This is the front half of a detachable outer wing on a small unmanned aircraft. Measure from the aircraft's beak: X aft, Y right, Z up, in mm. The given skin surface fixes its outside: a triangle in plan, from the root at y = 542 to the joint with the rear half at x = 956, with a raked leading edge.

Two tabs tie the root to the body. Each is 14 wide and 8 thick and reaches 10 into the wing; they lie at x = 690 and x = 870, with undersides at z = -16 and z = 14. A servo lead with a 9 × 4 plug crosses the root at x = 910, z = 60. The rear half brings two pegs, 8 in diameter and 4 long, at y = 551, z = 42 and at y = 763.5, z = 32.

At 3 g the whole outer wing lifts about 28 N. A tube in the rear half takes the bending; the tabs stop twist, with about 10 N on the front one. Keep it light. We need ten a year.

With the bending carried elsewhere, this piece mainly holds its shape and passes small loads into two tabs. A hollow PA12 shell, sintered from powder with a 0.8 mm wall, does that, and its inner ribs come in the same print.

A 0.8 mm rib closes the root and another stands at y = 660, so the thin skin is held between root and tip. A matching frame closes the rear joint and gives the epoxy a face; its two 8.3 mm sockets locate the other half. Ribs and frame are lattices, which saves weight and lets the powder out. A 12 mm ring in the root rib passes the plug.

Each tab is bonded in a pocket 14.2 × 8.2 mm and 10 mm deep, so there is 0.1 mm for glue on every side. The pocket's side walls are 1.4 mm, and its block runs down to the lower skin, so a tab's 10 N goes into the shell and not into the thin root rib alone.

The model, in CadQuery:

```python
"""Right fore wing."""

from functools import cache
import cadquery as cq

CHORD_SHARES = (0, 0.015, 0.07, 0.17, 0.31, 0.48, 0.66, 0.82, 0.95, 1)
SKIN_ROWS = [
    ((-7, 0, 0), (1514, 0, -5), (103, 190, 229, 207, 169, 128, 78, 41), (-17, -55, -114, -153, -141, -86, -30, -38)),
    ((14, 65, 0), (1472, 28, -6), (101, 186, 223, 203, 170, 130, 86, 44), (-16, -54, -111, -149, -141, -91, -36, -32)),
    ((75, 128, 0), (1414, 62, -7), (87, 170, 208, 196, 167, 131, 92, 56), (-15, -53, -107, -143, -136, -93, -42, -32)),
    ((161, 185, 0), (1404, 125, -8), (66, 140, 181, 181, 155, 124, 89, 49), (-14, -48, -96, -130, -122, -84, -41, -24)),
    ((276, 230, -1), (1398, 215, -8), (47, 105, 139, 150, 135, 110, 78, 34), (-13, -43, -83, -110, -100, -68, -30, -16)),
    ((327, 262, -8), (1383, 305, -9), (29, 83, 120, 136, 124, 97, 64, 24), (-18, -42, -72, -85, -67, -35, -14, -8)),
    ((365, 298, -16), (1353, 430, -9), (15, 66, 103, 122, 114, 93, 62, 25), (-23, -34, -46, -40, -17, -2, 1, -4)),
    ((438, 365, -28), (1299, 620, -5), (-3, 38, 72, 90, 88, 74, 52, 21), (-35, -38, -35, -18, 2, 13, 12, 0)),
    ((513, 441, -38), (1239, 820, -1), (-19, 10, 38, 60, 68, 61, 44, 20), (-45, -46, -39, -19, 7, 20, 17, 2)),
    ((555, 489, -44), (1200, 945, 0), (-28, -4, 20, 41, 55, 52, 38, 18), (-51, -50, -43, -23, 2, 17, 16, 1)),
    ((571, 507, -46), (1186, 990, 1), (-36, -22, -6, 12, 35, 37, 23, 11), (-48, -45, -38, -20, 12, 24, 15, 2)),
    ((574, 510, -47), (1183, 1000, 1), (-45, -40, -28, -10, 24, 32, 15, 5), (-45, -40, -28, -10, 24, 32, 15, 5)),
]
UPPER, LOWER = 1, -1
WALL = 0.8
EDGE = 1  # trailing edge and tip edge are blunt
HEAD_SEAM = 505  # the skin is divided to suit the printer
WING_SEAM, TIP_SEAM = 542, 880
WING_SPLIT = 956  # between fore wing and aft wing
BEYOND = 1600  # clear of the aircraft in every direction
RIB, FLANGE, BAR = 0.8, 6, 5  # thickness, rim and bars of a lattice rib
NUB_D, NUB_LENGTH, NUB_INSET = 8, 4, 9
WING_PORT_X, PORT_Z, PORT_D = 910, 60, 12  # cable way across the span
WING_RIB_Y, TUBE_END_RIB_Y = 660, 770
WING_TABS = {"body": (690, -16), "back": (870, 14)}  # x and underside, by row of sections
TAB_WIDTH = 14
TAB_GRIP = 10
TAB_THICK = 8


def block(x0, x1, y0, y1, z0, z1):
    """A box between two corners."""
    return cq.Workplane("XY").box(x1 - x0, y1 - y0, z1 - z0, centered=False).translate((x0, y0, z0))


def spline_weights(count, t):
    """The points that count at t (0 to 1) on a clamped cubic B-spline, each with its weight."""
    spans = count - 3
    first = min(max(int(t * spans), 0), spans - 1)
    knots = [min(max(k - 3, 0), spans) for k in range(first, first + 7)]
    weights = [1.0]
    for degree in (1, 2, 3):
        shares = [(t * spans - knots[k]) / (knots[k + degree] - knots[k]) for k in range(4 - degree, 4)]
        passed = [w * s for w, s in zip(weights, shares)]
        weights = [w - out + gained for w, out, gained in zip(weights + [0], passed + [0], [0] + passed)]
    return list(enumerate(weights, first))


@cache
def guide_points(face):
    """The rows of one face as points, from the left tip to the right."""
    rows = []
    for lead, trail, upper, lower in SKIN_ROWS:
        levels = [lead[2], *(z + face * EDGE / 2 for z in (*(upper if face == UPPER else lower), trail[2]))]
        rows.append([(lead[0] + (trail[0] - lead[0]) * s, lead[1] + (trail[1] - lead[1]) * s, z) for s, z in zip(CHORD_SHARES, levels)])
    return [[(x, -y, z) for x, y, z in row] for row in rows[:0:-1]] + rows


def skin_point(face, chord, span, depth=0):
    """The point at chord (0 to 1) and span (-1 to 1), at a depth under the skin."""
    rows = guide_points(face)
    terms = [(a * b, rows[j][i]) for j, a in spline_weights(len(rows), (span + 1) / 2) for i, b in spline_weights(len(CHORD_SHARES), chord)]
    here = cq.Vector(*(sum(w * p[k] for w, p in terms) for k in range(3)))
    if not depth:
        return here
    aft, out = skin_point(face, chord + 1e-4, span) - here, skin_point(face, chord, span + 1e-4) - here
    return here - aft.cross(out).normalized() * (face * depth)


def boundary(holds, outside, inside):
    """Where a condition begins to hold between two values."""
    for _ in range(15):
        middle = (outside + inside) / 2
        outside, inside = (outside, middle) if holds(middle) else (middle, inside)
    return inside


@cache
def headroom(x, y):
    """Lowest and highest z that stay a rib's rim inside the skin at x, y."""
    def chord_y(span):
        lead, trail = skin_point(UPPER, 0, span), skin_point(UPPER, 1, span)
        return lead.y + (trail.y - lead.y) * min(max((x - lead.x) / (trail.x - lead.x), 0), 1)

    span = boundary(lambda s: chord_y(s) > abs(y), 0, 1)
    chord = boundary(lambda c: skin_point(UPPER, c, span).x > x, 0, 1)
    if chord < 0.01 or span > 0.97:
        return [0, 0]
    levels = [(skin_point(face, chord, span).z, skin_point(face, chord, span, 1).z) for face in (LOWER, UPPER)]
    return [z + FLANGE / (under - z) for z, under in levels]


SPANS = [k / 40 for k in range(-20, 41)]  # from the left flank to the right tip


def skin():
    """Body and right wing as one solid, lofted through its sections."""
    chords = [k / 7 for k in range(8)]

    def curve(face, span):
        ways = [(skin_point(face, c + 1e-6, span) - skin_point(face, c - 1e-6, span)) * 5e5 for c in (0, 1)]
        return cq.Edge.makeSpline([skin_point(face, c, span) for c in chords], tangents=ways, parameters=chords, scale=False)

    sections = [
        cq.Wire.assembleEdges([curve(UPPER, s), cq.Edge.makeLine(skin_point(UPPER, 1, s), skin_point(LOWER, 1, s)), curve(LOWER, s)])
        for s in SPANS
    ]
    return cq.Workplane(obj=cq.Solid.makeLoft(sections))


def room():
    """The hollow inside the skin. It stops short of the chine, the trailing edge and the tip, which are solid."""
    def chords(span):
        clear = lambda c: (skin_point(UPPER, c, span, WALL) - skin_point(LOWER, c, span, WALL)).z
        first, last = boundary(lambda c: clear(c) > 4, 0, 0.3), boundary(lambda c: clear(c) > 1, 1, 0.3)
        return [first + (last - first) * k / 28 for k in range(29)]

    rows = [(span, chords(span)) for span in (*SPANS[1:-5], 0.89, 0.905, 0.92, 0.935, 0.95, 0.96, 0.97, 0.98)]
    top, bottom = (
        cq.Face.makeSplineApprox([[skin_point(face, c, span, WALL) for c in row] for span, row in rows], tol=0.01, minDeg=3, maxDeg=3)
        for face in (UPPER, LOWER)
    )
    sides = [cq.Face.makeRuledSurface(a, b) for a, b in zip(top.Edges(), bottom.Edges())]
    return cq.Workplane(obj=cq.Solid.makeSolid(cq.Shell.makeShell([top, bottom, *sides])))


def shell(x0, x1, y0, y1, *inside):
    """The skin between two pairs of seams, with all that is printed inside it."""
    hollow = room().intersect(block(x0 - 0.5, x1 + 0.5, y0 - 0.5, y1 + 0.5, -BEYOND, BEYOND))
    for part in inside:
        hollow = hollow.cut(part)
    return skin().intersect(block(x0, x1, y0, y1, -BEYOND, BEYOND)).cut(hollow)


def lattice(plane, thickness, extent, posts, clear, floor=-160, roof=230):
    """A plate with windows between its posts."""
    plate = (
        cq.Workplane(plane)
        .moveTo((extent[0] + extent[1]) / 2, (floor + roof) / 2)
        .rect(extent[1] - extent[0] + 4, roof - floor)
        .extrude(thickness / 2, both=True)
    )
    for a, b in zip(posts, posts[1:]):
        a += FLANGE if a == extent[0] else BAR / 2
        b -= FLANGE if b == extent[1] else BAR / 2
        cuts = [(u, *clear(u)) for u in (a + (b - a) * k / 5 for k in range(6))]
        cuts = [(u, low, high) for u, low, high in cuts if high - low > FLANGE]
        if len(cuts) < 2:
            continue
        outline = [(u, low) for u, low, _ in cuts] + [(u, high) for u, _, high in cuts[::-1]]
        plate = plate.cut(cq.Workplane(plane).polyline(outline).close().extrude(thickness, both=True))
    return plate


def rib(y):
    """The lattice rib at y. On a seam, each neighbour has half of it."""
    plane = cq.Plane.named("XZ", (0, y, 0))
    root = y == WING_SEAM
    posts = (600, 780, WING_PORT_X, WING_SPLIT)
    plate = lattice(plane, 2 * RIB if root else RIB, (600, WING_SPLIT), posts, lambda x: headroom(x, y))
    if root:
        port = cq.Workplane(plane).center(WING_PORT_X, PORT_Z)
        plate = plate.union(port.circle(PORT_D / 2 + 3).extrude(1.5, both=True))
        port = cq.Workplane(plane).center(WING_PORT_X, PORT_Z)
        plate = plate.cut(port.circle(PORT_D / 2).extrude(3, both=True))
    return plate


def nub_places(x, y0):
    """The two nubs that locate neighbours on the seam at x. Where the leading edge crosses it, the outer one stands beside the last rib."""
    return [(y, round(sum(headroom(x, y)) / 2)) for y in (y0 + NUB_INSET, TUBE_END_RIB_Y - 6.5)]


def frame(x, y0, y1):
    """The lattice frame across the wing at x, between two seams, with sockets for the next section's nubs."""
    plane = cq.Plane.named("YZ", (x, 0, 0))
    sockets = nub_places(x, y0)
    plate = lattice(plane, 2 * RIB, (y0, y1), (y0, WING_RIB_Y, TUBE_END_RIB_Y), lambda y: headroom(x, y))
    return (
        plate
        .union(cq.Workplane(plane).pushPoints(sockets).circle(NUB_D / 2 + 2.5).extrude(NUB_LENGTH, both=True))
        .cut(cq.Workplane(plane).pushPoints(sockets).circle(NUB_D / 2 + 0.15).extrude(-NUB_LENGTH))
    )


def tab_pocket(row):
    """Holds a wing's tab, and ties it to the lower skin."""
    x, z = WING_TABS[row]
    return block(x - TAB_WIDTH / 2 - 1.5, x + TAB_WIDTH / 2 + 1.5, WING_SEAM - 1, WING_SEAM + TAB_GRIP + 1.2, z - 20, z + TAB_THICK + 1.5)


def pocket_opening(row):
    x, z = WING_TABS[row]
    return block(x - TAB_WIDTH / 2 - 0.1, x + TAB_WIDTH / 2 + 0.1, WING_SEAM, WING_SEAM + TAB_GRIP, z - 0.1, z + TAB_THICK + 0.1)


def make_right_fore_wing():
    wing = shell(
        HEAD_SEAM, WING_SPLIT, WING_SEAM, TIP_SEAM,
        frame(WING_SPLIT, WING_SEAM, TIP_SEAM), rib(WING_SEAM), rib(WING_RIB_Y), *map(tab_pocket, WING_TABS),
    )
    for row in WING_TABS:
        wing = wing.cut(pocket_opening(row))
    return wing


result = make_right_fore_wing()
```
